Eight of these spring contacts sit side by side at 1.02 mm pitch in an RJ45 jack and join the plug's blades to a circuit board. That makes 2,400,000 a year.

Take x rearward from the back of the module's head and z up from the head's underside, in mm. The plug's floor is at z 4.2, its blade edges are about 0.6 above that, and its nose stops at x −5.05. Nothing may stand above z 4.2 ahead of x −9. The jack's floor is at z 2.4, its face at x −13.5. Behind x −7.2 the contact lies in a groove 0.56 wide between ribs 0.5 high; from the plug's nose to x −4.1 the ribs become full walls with a roof at z 6.45. Ahead of x −7.2 the ribs end and there is an open trough. The board's front edge is at x −2.9 and its top at z 5.95, soldered from above. The contact is pushed in from the front and must stay put. Each blade wants at least 1 N, for many matings, at 0 to 70 °C.

There is little length behind the plug, so the spring goes under it. The strip runs forward along the floor, folds back at x −11 with its top level with the plug's floor, and rises at 30° to meet the blade.

Phosphor bronze in spring temper, 0.3 mm thick, is blanked and formed in a progressive die, then plated gold on nickel. The fold's inside radius of 0.6 mm is two thicknesses.

I aim at 1.2 N. The moment is greatest in the fold, so it is 0.76 mm wide, which still leaves 0.26 to the next contact. The arm narrows to 0.5 mm by x −9. With the blade at the plug's nose that section sees 1.2 × 3.95 / 0.0075 = 632 MPa, against a yield of 700.

The wide part ends in a shoulder that stops on the rib, and 0.66 mm barbs bite in the groove. The tail rises ahead of the board and its foot lies 1.4 mm over it.

The model, in FreeCAD:

```python
"""Contact."""

import FreeCAD as App
import Part
from FreeCAD import Vector
from math import cos, radians, sin, tan

UNDER = 2.7
CARD_T = 1
CARD_Z = UNDER + 2.25
HEAD_H = 13.7
GROOVE_Z = 2.4
RIB_X = -7.2
CONTACT_T, CONTACT_W, CONTACT_R, FOLD_X, FOLD_W = 0.3, 0.5, 0.6, -11, 0.76
CONTACT_KNEE = -8.7
CONTACT_TIP = -4.75
CONTACT_RISE = 30
CONTACT_NECK = (-9.4, -9)
BARB_W, BARB_X, TAIL_X, FOOT_END = 0.66, (-5.4, -4.9, -4.5), -3.7, -1.5


def contact_strip():
    """The bent strip of a contact at its full width, from the end of its foot on the board."""
    half = CONTACT_T / 2
    foot, low = CARD_Z + CARD_T + half, GROOVE_Z + half
    high = low + 2 * CONTACT_R + CONTACT_T
    tip = high + (CONTACT_TIP - CONTACT_KNEE) * tan(radians(CONTACT_RISE))
    fold_x, fold_z = FOLD_X + CONTACT_T + CONTACT_R, (low + high) / 2
    miter = half * tan(radians(CONTACT_RISE / 2))
    dx, dz = half * sin(radians(CONTACT_RISE)), half * cos(radians(CONTACT_RISE))

    def point(x, z):
        return Vector(x, -FOLD_W / 2, z)

    lower_inner = Part.makePolygon([
        point(FOOT_END, foot + half),
        point(TAIL_X - half, foot + half),
        point(TAIL_X - half, low + half),
        point(fold_x, low + half),
    ])
    fold_inner = Part.Arc(
        point(fold_x, low + half), point(fold_x - CONTACT_R, fold_z), point(fold_x, high - half)
    ).toShape()
    upper = Part.makePolygon([
        point(fold_x, high - half),
        point(CONTACT_KNEE + miter, high - half),
        point(CONTACT_TIP + dx, tip - dz),
        point(CONTACT_TIP - dx, tip + dz),
        point(CONTACT_KNEE - miter, high + half),
        point(fold_x, high + half),
    ])
    fold_outer = Part.Arc(
        point(fold_x, high + half), point(FOLD_X, fold_z), point(fold_x, low - half)
    ).toShape()
    lower_outer = Part.makePolygon([
        point(fold_x, low - half),
        point(TAIL_X + half, low - half),
        point(TAIL_X + half, foot - half),
        point(FOOT_END, foot - half),
        point(FOOT_END, foot + half),
    ])
    profile = Part.Wire(lower_inner.Edges + [fold_inner] + upper.Edges + [fold_outer] + lower_outer.Edges)
    body = Part.Face(profile).extrude(Vector(0, FOLD_W, 0))

    inside = [(TAIL_X + half, foot - half), (TAIL_X - half, low + half), (CONTACT_KNEE - miter, high + half)]
    outside = [(TAIL_X - half, foot + half), (TAIL_X + half, low - half), (CONTACT_KNEE + miter, high - half)]
    for corners, r in ((inside, CONTACT_R), (outside, CONTACT_R + CONTACT_T)):
        for x, z in corners:
            corner = Vector(x, 0, z)
            edge = min(body.Edges, key=lambda e: e.CenterOfMass.distanceToPoint(corner))
            body = body.makeFillet(r, [edge])
    return body


def contact_edges():
    """A contact's edge from above: the lower leg has a shoulder and barbs that bite in the groove, the upper narrows to enter the plug's slot."""
    narrow, wide, barb = CONTACT_W / 2, FOLD_W / 2, BARB_W / 2
    return ([(RIB_X, wide), (RIB_X, narrow), (BARB_X[0], narrow), (BARB_X[0], barb), (BARB_X[1], barb), (BARB_X[2], narrow)],
            [(CONTACT_NECK[0], wide), (CONTACT_NECK[1], narrow)])


contact = contact_strip()
for edge, reach in zip(contact_edges(), (-HEAD_H, HEAD_H)):
    outline = edge + [(0, CONTACT_W / 2), (0, FOLD_W / 2), edge[0]]
    wire = Part.makePolygon([Vector(x, y, GROOVE_Z + CONTACT_T + CONTACT_R) for x, y in outline])
    side = Part.Face(wire).extrude(Vector(0, 0, reach))
    contact = contact.cut(side).cut(side.mirror(Vector(0, 0, 0), Vector(0, 1, 0)))

result = contact.removeSplitter()
Part.show(result)
```
